Three fingers of a robot hand each need a soft gripping face on their middle segment. The hand wraps round smooth tools and bottles and must not scratch them.

- Seat: flat, 17 mm wide and about 14 mm long, 6.2 mm in front of the finger's hinge line. An open slot, 2.5 mm wide and 4 mm at its far end, runs along its middle; with the finger closed, a moving link in it comes within 0.3 mm of the seat's plane 6.1 mm beyond the holes, toward that far end, and out through it from 6.8 mm on.
- Two blind holes in the seat, 2.9 mm in diameter and 1.9 mm deep, 11.2 mm apart across the finger and midway along the pad.
- The face should lie about 9.3 mm in front of the hinge line, level with the pad before it.
- The finger folds by 89° at one end of the segment and 47° at the other. These two hinges lie 26.5 mm apart, and the holes 12.6 mm from the first.
- Each finger presses with 2 N when open to about 10 N when closed, and three times that at motor stall.
- Dry indoor use, with hand grease. 300 a year.

Grip without scratches, with some grease about, points to NBR. A crowned face with pegs on its back cannot be cut from sheet, so the pad is pressed in a mould, gripping face up.

It is 12.2 mm long and 17 mm wide, the full width of its seat. The crown is about 3 mm high and drops to 2.6 mm toward the sides, so a round object meets rubber first in the middle. The side edges have 2.2 mm corners, and the ends lean in by 0.3 mm with 1.6 mm corners, which keeps them from catching as the finger folds.

Two studs, 2.4 mm across and 1.4 mm long, sit in the segment's holes. They place the pad, and the 0.5 mm of play leaves room for adhesive. The glued face takes the sideways pull of a grip: with a friction of 1, the 30 N at stall put 0.19 MPa on its 160 mm², which is little for a rubber bond. On the studs' 9 mm² alone they would make 3.3 MPa, and pull such soft pegs out of their holes. Adhesive must stay out of the slot, or it binds the link.

The part in OpenSCAD (millimetres):

```openscad
/* Middle pad. Z = 0 is its glued back, on the seat 6.2 mm in front of the hinge line, and Z points out of the gripping face.
Y runs along the finger, from the pad's end at the 89° hinge; X = 0 is the finger's middle. */

$fn = 96;

MIDDLE_W = 17;
MIDDLE_PALM = -6.2;
LONG = [26.5, 22.5];
PAD_TOP = -9.3;
MIDDLE_PAD_START = 6.5;
MIDDLE_PAD_END = 7.8;
STUD_D = 2.4;
STUD_H = 1.4;
STUD_X = 5.6;
eps = 0.01;

function xy(p) = [p[0], p[1]];
function unit(v) = v / norm(v);

// The arc of radius r that rounds corner p, between the directions u and v of its sides.
function arc(p, u, v, r, steps = 24) =
    let (
        half = acos(u * v) / 2,
        centre = p + unit(u + v) * r / sin(half),
        first = p + u * r / tan(half) - centre,
        start = atan2(first[1], first[0]),
        sweep = 180 - 2 * half
    )
    [for (i = [0 : steps]) let (t = start + sweep * i / steps) centre + r * [cos(t), sin(t)]];

// A convex face through counterclockwise corners; a third number rounds the corner.
module outline(points) {
    n = len(points);
    polygon([
        for (i = [0 : n - 1])
            let (
                b = points[i],
                p = xy(b),
                u = unit(xy(points[(i + n - 1) % n]) - p),
                v = unit(xy(points[(i + 1) % n]) - p)
            )
            each (len(b) > 2 ? arc(p, u, v, b[2]) : [p])
    ]);
}

module studs(y, x = STUD_X) {
    for (side = [-1, 1])
        translate([side * x, y, -STUD_H])
            cylinder(d = STUD_D, h = STUD_H + eps);
}

function middle_pad_length(size) = size[0] - MIDDLE_PAD_START - MIDDLE_PAD_END;

length = middle_pad_length(LONG);
width = MIDDLE_W;
height = MIDDLE_PALM - PAD_TOP;
stud_x = STUD_X;
corner = 2.2;

half = width / 2;

union() {
    intersection() {
        translate([0, length + eps, 0])
            rotate([90, 0, 0])
                linear_extrude(length + 2 * eps)
                    outline([[-half, 0], [half, 0], [half, height - 0.6, corner], [0, height, 30], [-half, height - 0.6, corner]]);
        rotate([90, 0, 90])
            linear_extrude(2 * width, center = true)
                outline([[0, 0], [length, 0], [length - 0.3, height + 0.1, 1.6], [0.3, height + 0.1, 1.6]]);
    }
    studs(length / 2, stud_x);
}
```
